The motor of a small jet boat has to sit in line with the pump shaft, and come out through the hatch for repair. Your part holds it.

Distances run forward from the hull's bed face, heights from the shaft's axis. A round pilot on the axis, 8.85 mm in diameter, stands 4 mm out of the bed. Two rails, from 3 to 13 mm off centre, lie 6 mm below the axis and run 24.5 mm forward. They hold M2 inserts at 18 mm, 8.6 mm to each side.

The motor's face belongs at 30 mm, with two M2 threads 16 mm apart, one above the other. A 4 mm clip turns on its shaft there. The coupling, 8 mm across, turns between 9 and 23 mm, and its screws at 11.3 and 20.7 mm need a key from above.

Loads are 4.5 N pulling forward and 0.05 N·m. The motor may reach 66 °C, and water may seep in.

Alignment comes first, so the part is a barrel that slides onto the pilot. Its 9 mm bore leaves 0.15 mm of play there and 0.5 mm round the coupling, which it also guards. The bore stops at a 3 mm plate, 22 mm across, for the motor. A 6 mm hole in the plate clears the turning clip.

A slot 17 mm long and 3.4 mm wide lets the key reach both coupling screws. It goes right through, so that water drains out between the rails. The feet are 3 mm thick and 23 mm wide, and two M2 screws hold them down against the forward pull.

At 66 °C PLA would creep, so I use ASA, which holds its shape to about 85 °C. It is printed solid, standing on the motor's face, which keeps that face square to the barrel. The bore and the motor's holes are then drilled in one jig, so that they share one centre.

The model, in build123d:

```python
"""Motor mount. A plate for the motor on a barrel that guards the coupling. Its bore slides onto the pilot up to the bed; its feet lie on the rails, at PLINTH_TOP.

x points aft along the shaft, with the bed's face at -88; z points up, with the shaft's axis at 13.5.
"""

from build123d import *

M2_CLEAR = 2.3
AXIS_Z = 13.5
LEAD_IN = 0.3
BED_FRONT = -88
BED_HALF = 11.5
PILOT_BORE = 9
MOTOR_X, MOUNT_D, MOUNT_T, MOUNT_BORE, MOTOR_SCREW_HOLE = -118, 22, 3, 6, 2.1
BARREL_W, BARREL_H, BARREL_CHAMFER = 12.6, 12, 2  # round the coupling
WINDOW_X, WINDOW_LENGTH, WINDOW_W = -102, 17, 3.4  # for the key of the coupling's screws
PLINTH_TOP = AXIS_Z - BARREL_H / 2
MOUNT_SCREWS = [(-106, side * 8.6) for side in (-1, 1)]
MOTOR_SCREW_PITCH = 16
UP = (0, 0, 1)
ASTERN = (1, 0, 0)
AHEAD = (-1, 0, 0)
UPRIGHT = (Align.CENTER, Align.CENTER, Align.MIN)


def pin(start, way, d, length, mode=Mode.ADD):
    """A round boss or hole from start along way."""
    with Locations(Plane(start, z_dir=way)):
        Cylinder(d / 2, length, align=UPRIGHT, mode=mode)


def seat(mouth, way, d, depth, lead=LEAD_IN):
    """A hole with a lead-in at its mouth."""
    pin(mouth, way, d, depth, Mode.SUBTRACT)
    with Locations(Plane(mouth, z_dir=way)):
        Cone(d / 2 + lead, d / 2 - lead, 2 * lead, align=UPRIGHT, mode=Mode.SUBTRACT)


with BuildPart() as mount:
    with BuildSketch(Plane.YZ.offset(MOTOR_X)) as section:
        with Locations((0, AXIS_Z)):
            Rectangle(BARREL_W, BARREL_H)
        chamfer(section.vertices().group_by(Axis.Y)[-1], BARREL_CHAMFER)
        with Locations((0, PLINTH_TOP + MOUNT_T / 2)):
            Rectangle(2 * BED_HALF, MOUNT_T)
    extrude(amount=BED_FRONT - MOTOR_X)
    pin((MOTOR_X, 0, AXIS_Z), ASTERN, MOUNT_D, MOUNT_T)
    seat((BED_FRONT, 0, AXIS_Z), AHEAD, PILOT_BORE, BED_FRONT - MOTOR_X - MOUNT_T)
    pin((MOTOR_X, 0, AXIS_Z), ASTERN, MOUNT_BORE, MOUNT_T, Mode.SUBTRACT)
    for side in (-1, 1):
        pin((MOTOR_X, 0, AXIS_Z + side * MOTOR_SCREW_PITCH / 2), ASTERN, MOTOR_SCREW_HOLE, MOUNT_T, Mode.SUBTRACT)
    # the window goes right through, and drains between the rails
    with BuildSketch(Plane.XY.offset(PLINTH_TOP)):
        with Locations((WINDOW_X, 0)):
            SlotOverall(WINDOW_LENGTH, WINDOW_W)
    extrude(amount=BARREL_H, mode=Mode.SUBTRACT)
    for x, y in MOUNT_SCREWS:
        pin((x, y, PLINTH_TOP), UP, M2_CLEAR, MOUNT_T, Mode.SUBTRACT)

result = mount.part
```
